- One of two pieces that together form the fork of a drone's laser head. Datum: the ball's centre; x along the tilt axis, z up along the pan axis. The pieces meet at y = 0.
- Ball: 35.4 mm across, flats at x = ±14.9, with a 6.2 mm bearing hole in each flat. It tilts between the fork's arms.
- Tilt motor: sits in the ball. Its 3 mm shaft with 2 mm flats must be held still by the fork at one side.
- Pan bush: bore 7.04 mm, from z = -22.75 down to -27.75.
- Pan gear: keyed bore 6.86 mm with flats 5.66 mm apart, from z = -29.4 to -32.2. A clip for a 4 mm groove, 0.7 mm thick, sits right below it.
- Ten wires of 0.3 mm run from the ball down through the pan axis.
- Loads: about 20 g, 15 mN m from the tilt motor, and up to 24 mN m from the pan gear. Outdoors in sun. 40,000 a year.

The wires have to pass through one trunnion, its arm and the axle; the motor shaft fills the other trunnion. The joint lies on the plane of both axes, so I mould half of that channel open into each joint face, and no long bent hole is needed. ASA suits the sun.

Both halves are the same piece, one turned round. A peg on one arm and a hole in the other locate them, and glue joins them round the ball's rear half.

The channel is 1.7 mm wide and 1 mm deep in each half. In the trunnion it widens to grip the motor shaft by its flats. The 6 mm trunnions leave 0.1 mm all round in the ball, and the arms stay 0.3 mm off its flats.

Below, the axle is 6.8 mm. The 0.24 mm of play in the bush allows for a round made of two glued halves. The gear turns the fork by two flats, and a 4 mm groove takes the clip.

The model, in CadQuery:

```python
"""Yoke half. The rear half, about the ball's centre; the front half is the same piece turned round."""

import math
import cadquery as cq

DRAFT = 1
BALL_Z = 109
BALL_R = 17.7
BALL_FLAT = 14.9
YOKE_PROFILE = [(9.5, -22.7, 4), (20, -11.5, 15), (20, 10, 0)]
YOKE_BASE_D, YOKE_BASE_H, YOKE_HALF, CHEEK_D, CHEEK_X, YOKE_EDGE = 20, 4.4, 6.5, 19, 17.4, 1.2
AXLE_D = 6.8
AXLE_FLATS = 5.6
TRUNNION_D = 6
TRUNNION_X = 12.8
AXLE_GROOVE_D = 4
AXLE_CLIP_T = 0.7
YOKE_CHANNEL = [(0, -35), (0, -20.6), (8.8, -20.6), (17.4, -10.6), (17.4, 0), (12, 0)]
GEAR_H = 2.8
GEAR_Z = 76.8
STEPPER_SHAFT = 3
STEPPER_FLATS = 2


def tan(degrees):
    return math.tan(math.radians(degrees))


def whole(half):
    """The corners of a symmetric outline, from those of its right half."""
    return [*half, *((-x, y, r) for x, y, r in reversed(half) if x)]


def outline(corners):
    """A sketch through rounded corners."""
    points = [(x, y) for x, y, _ in corners]
    sketch = cq.Sketch().polygon(points + points[:1])
    for x, y, r in corners:
        if r:
            sketch = sketch.reset().vertices(cq.selectors.NearestToPointSelector((x, y, 0))).fillet(r)
    return sketch.reset()


def band(way, width, radius):
    """The corners of a band along a way whose bends are rounded."""
    points = [cq.Vector(x, y) for x, y in way]
    ways = [(q - p).normalized() for p, q in zip(points, points[1:])]
    left, right = [], []
    for point, a, b in zip(points, ways[:1] + ways, ways + ways[-1:]):
        aside = cq.Vector(0, 0, 1).cross(a + b) * (width / 2 / (1 + a.dot(b)))
        turn = a.cross(b).z
        bend = math.copysign(width / 2, turn)
        p, q = point + aside, point - aside
        left.append((p.x, p.y, radius - bend if turn else 0))
        right.append((q.x, q.y, radius + bend if turn else 0))
    return left + right[::-1]


def yoke_channel():
    """The channel through axle, arms and trunnions. The wires use one side; in the other trunnion it keys the tilt motor's shaft."""
    depth = STEPPER_FLATS / 2 + 0.02
    return (
        cq.Workplane("XZ")
        .placeSketch(outline(band(YOKE_CHANNEL, 1.7, 3.7)))
        .extrude(depth)
        .union(cq.Workplane("XZ").center(14, 0).rect(5, STEPPER_SHAFT + 0.1).extrude(depth))
        .intersect(cq.Workplane("XY").box(40, 40, 80, centered=(False, True, True)))
        .mirror("YZ", union=True)
    )


base_z, foot = YOKE_PROFILE[0][1], GEAR_Z - BALL_Z
groove = foot - AXLE_CLIP_T - 0.05

disc = (
    cq.Workplane("YZ", origin=(BALL_FLAT, 0, 0))
    .circle(CHEEK_D / 2)
    .extrude(CHEEK_X - 0.15 - BALL_FLAT)
    .faces(">X")
    .edges()
    .fillet(YOKE_EDGE)
)
cheek = (
    cq.Workplane("XZ")
    .center((BALL_FLAT + 0.3 + CHEEK_X) / 2, 0)
    .rect(CHEEK_X - BALL_FLAT - 0.3, 24)
    .extrude(12, taper=0.6)
    .intersect(disc)
)

base = (
    cq.Workplane("XZ")
    .center(0, base_z + YOKE_BASE_H / 2)
    .rect(24, YOKE_BASE_H)
    .extrude(12, taper=0.6)
    .intersect(cq.Workplane("XY", origin=(0, 0, base_z - 1)).circle(YOKE_BASE_D / 2).extrude(1 - base_z))
)

trunnion = (
    cq.Workplane("YZ", origin=(TRUNNION_X, 0, 0))
    .circle(TRUNNION_D / 2)
    .extrude(BALL_FLAT + 1 - TRUNNION_X)
)

# a round with two flats, which lie along x
double_d = (
    cq.Workplane("XY", origin=(0, 0, foot))
    .circle(AXLE_D / 2)
    .extrude(GEAR_H)
    .intersect(cq.Workplane("XY", origin=(0, 0, foot)).rect(2 * AXLE_D, AXLE_FLATS).extrude(GEAR_H))
)
axle = (
    cq.Workplane("XY", origin=(0, 0, foot + GEAR_H))
    .circle(AXLE_D / 2)
    .extrude(base_z + 1 - foot - GEAR_H)
    .union(double_d)
    .union(cq.Workplane("XY", origin=(0, 0, groove)).circle(AXLE_GROOVE_D / 2).extrude(foot - groove))
    .union(
        cq.Workplane("XY", origin=(0, 0, groove))
        .workplane(invert=True)
        .circle((AXLE_FLATS - 0.1) / 2)
        .extrude(1, taper=15)
    )
)

# the room for the ball widens toward the rear
widening = 10 * tan(DRAFT)
room = (
    cq.Workplane("ZX", origin=(0, -9, 0))
    .circle(BALL_R + 0.5 + widening)
    .extrude(10, taper=DRAFT)
    .intersect(
        cq.Workplane("ZX", origin=(0, -9, 0))
        .rect(40 + 2 * widening, 2 * (BALL_FLAT + 0.4 + widening))
        .extrude(10, taper=DRAFT)
    )
)

section = outline([
    (-YOKE_HALF, base_z - 10, 0),
    (YOKE_HALF, base_z - 10, 0),
    (YOKE_HALF, YOKE_HALF, YOKE_HALF - 0.01),
    (-YOKE_HALF, YOKE_HALF, YOKE_HALF - 0.01),
])
yoke = (
    cq.Workplane("XZ")
    .placeSketch(outline(whole(YOKE_PROFILE)))
    .extrude(YOKE_HALF + 1, taper=2)
    .intersect(cq.Workplane("YZ").placeSketch(section).extrude(25, both=True))
)
yoke = (
    yoke.edges()
    .filter(
        lambda e: e.Center().y < -YOKE_HALF / 2 - 0.1
        and e.Center().z > base_z + 0.3
        and e.BoundingBox().xlen < YOKE_BASE_D
    )
    .fillet(YOKE_EDGE)
)
yoke = (
    yoke.cut(room)
    .union(cheek)
    .union(cheek.mirror("YZ"))
    .union(base)
    .union(trunnion)
    .union(trunnion.mirror("YZ"))
    .union(axle)
    .intersect(
        cq.Workplane("XY", origin=(0, -40, 0)).box(80, 40, 80, centered=(True, False, True)),
        clean=False,
    )
    .cut(yoke_channel(), clean=False)
    .union(cq.Workplane("XZ").center(17.4, 3.8).circle(1.4 / 2).extrude(-1.4), clean=False)
    .cut(cq.Workplane("XZ").center(-17.4, 3.8).circle(1.5 / 2).extrude(1.7), clean=False)
)

result = yoke
```
